This is the length of housing round the motor in a hollow robot joint. All z values are mm from the joint's mounting face, rearward positive.

- The flange ahead ends at z 22 and the ring behind starts at z 44.5. Each offers a 97.00 bore, 3 deep. The rotor's two bearings sit beyond these joints, so neither joint may have play.
- Four M3 screws on a 102 circle, first at 75°, pass through and clamp the stack.
- 3 mm pins on a 103 circle clock the joints. The front one, at 0°, is fixed in the flange; the rear one, at 90°, is fixed in your piece.
- The stator is 94 across, its core runs from z 21 to 41, and it reacts 4.2 N m.
- A brake lead with a 5.5 x 3 plug must pass outside the stator at 270°.
- The customer's link, bored 110, slides over everything.

Dealers must be able to part the joints. We need 400 a year.

The ring has to line up two bearings it never touches, so its spigots matter most. Both are 97.05 across and 2.5 long, and made to p6, 97.037 to 97.059. The bores are H7, 97.000 to 97.035, so the interference is 0.002 at the least and 0.059 at the most. Spigots to n6 may be as small as 97.023, which would leave up to 0.012 of play. A groove 2 wide at each end, 108.4 across, takes a lever to part them.

It is turned from 6061-T6 tube. Stator bore and rear spigot are cut in one chucking, the front spigot in soft jaws.

The stator is bonded in a 94.12 bore against a lip at z 21. Its torque puts 4.2 / 0.047 = 89 N on about 5,400 mm² of adhesive, so the bond is hardly loaded. The outside is 109.7, so the link slides over.

The lead groove is 10 wide and open to the bore. It reaches 4.5 beyond the stator, enough for the plug, and leaves 2.7 of wall under the lever grooves. The front pin enters a 3.1 hole, since it only clocks the ring.

CAD program (CadQuery, mm):

```python
"""Motor ring."""

import math
import cadquery as cq

RING_D = 109.7  # 0.3 under the link's bore, so that the link slides over
MOTOR_FRONT_Z = 22
MOTOR_REAR_Z = 44.5
STATOR_BOND = 0.12  # in the bore, as the stator is bought to size
SNUG = 0.05  # p6, without play in H7 bores: both spigots lie between the rotor's bearings; the screws hold them
SEAM = 0.2
LEAD_IN = 0.3
CLEARANCE = {2: 2.2, 2.5: 2.9, 3: 3.4, 5: 5.5}
DOWEL_D = 3
DOWEL_TIGHT, DOWEL_HOLE = 2.98, 3.5  # the hole that keeps the pin
DOWEL_LOOSE = 3.1  # the hole that the pin enters: it only clocks the piece, which its spigot centres
DOWEL_DRILL, DOWEL_DRILL_DEPTH = 2.8, 4.2
TIE_BOLTS = (102, 4, 75)
LEAD_GROOVE = (93, 1, 270)
RING_DOWEL_FRONT = (103, 1, 0)
RING_DOWEL_REAR = (103, 1, 90)
SPIGOT_D, SPIGOT_L = 97, 2.5
STATOR_D = 94
LEAD_GROOVE_W = 10  # open to the bore, and deep enough for the brake's plug to pass the stator
STATOR_Z = 21
STATOR_LIP_D = 90
GROOVE_W, GROOVE_D = 2, 108.4

FRONT_END = MOTOR_FRONT_Z - SPIGOT_L
REAR_END = MOTOR_REAR_Z + SPIGOT_L


def on(circle):
    """The points of a hole circle."""
    d, count, first = circle
    angles = [math.radians(first + k * 360 / count) for k in range(count)]
    return [(d / 2 * math.cos(a), d / 2 * math.sin(a)) for a in angles]


def disc(d, z0, z1):
    return cq.Workplane("XY", origin=(0, 0, z0)).circle(d / 2).extrude(z1 - z0)


def dowel_hole(body, plane, circle, d):
    """A reamed hole that runs out in its pilot drill."""
    return (
        body.copyWorkplane(cq.Workplane(plane))
        .pushPoints(on(circle))
        .cskHole(d, DOWEL_D + 2 * SEAM, 90, depth=DOWEL_HOLE)
        .pushPoints(on(circle))
        .hole(DOWEL_DRILL, DOWEL_DRILL_DEPTH)
    )


rim = (
    disc(RING_D, MOTOR_FRONT_Z + GROOVE_W, MOTOR_REAR_Z - GROOVE_W)
    .faces("<Z or >Z").edges().chamfer(SEAM)
)
ring = (
    disc(SPIGOT_D + SNUG, FRONT_END, REAR_END)
    .union(disc(GROOVE_D, MOTOR_FRONT_Z, MOTOR_REAR_Z))
    .union(rim)
    .cut(disc(STATOR_LIP_D, FRONT_END, REAR_END))
    .cut(disc(STATOR_D + STATOR_BOND, STATOR_Z, REAR_END))
    .faces("<Z or >Z").edges().chamfer(LEAD_IN)
)

ring = (
    ring.copyWorkplane(cq.Workplane("XY", origin=(0, 0, MOTOR_REAR_Z)))
    .pushPoints(on(TIE_BOLTS))
    .hole(CLEARANCE[3])
)

# The brake lead's way through the rings, open toward the axis.
groove_d, groove_count, groove_angle = LEAD_GROOVE
lead_groove = (
    cq.Workplane("XY", origin=(0, 0, FRONT_END))
    .pushPoints(on((groove_d - LEAD_GROOVE_W, groove_count, groove_angle)))
    .slot2D(2 * LEAD_GROOVE_W, LEAD_GROOVE_W, groove_angle)
    .extrude(REAR_END - FRONT_END)
)
ring = ring.cut(lead_groove)

front = cq.Plane(origin=(0, 0, MOTOR_FRONT_Z), xDir=(1, 0, 0), normal=(0, 0, -1))
rear = cq.Plane(origin=(0, 0, MOTOR_REAR_Z), xDir=(1, 0, 0), normal=(0, 0, 1))
ring = dowel_hole(ring, front, RING_DOWEL_FRONT, DOWEL_LOOSE)
ring = dowel_hole(ring, rear, RING_DOWEL_REAR, DOWEL_TIGHT)

result = ring
```
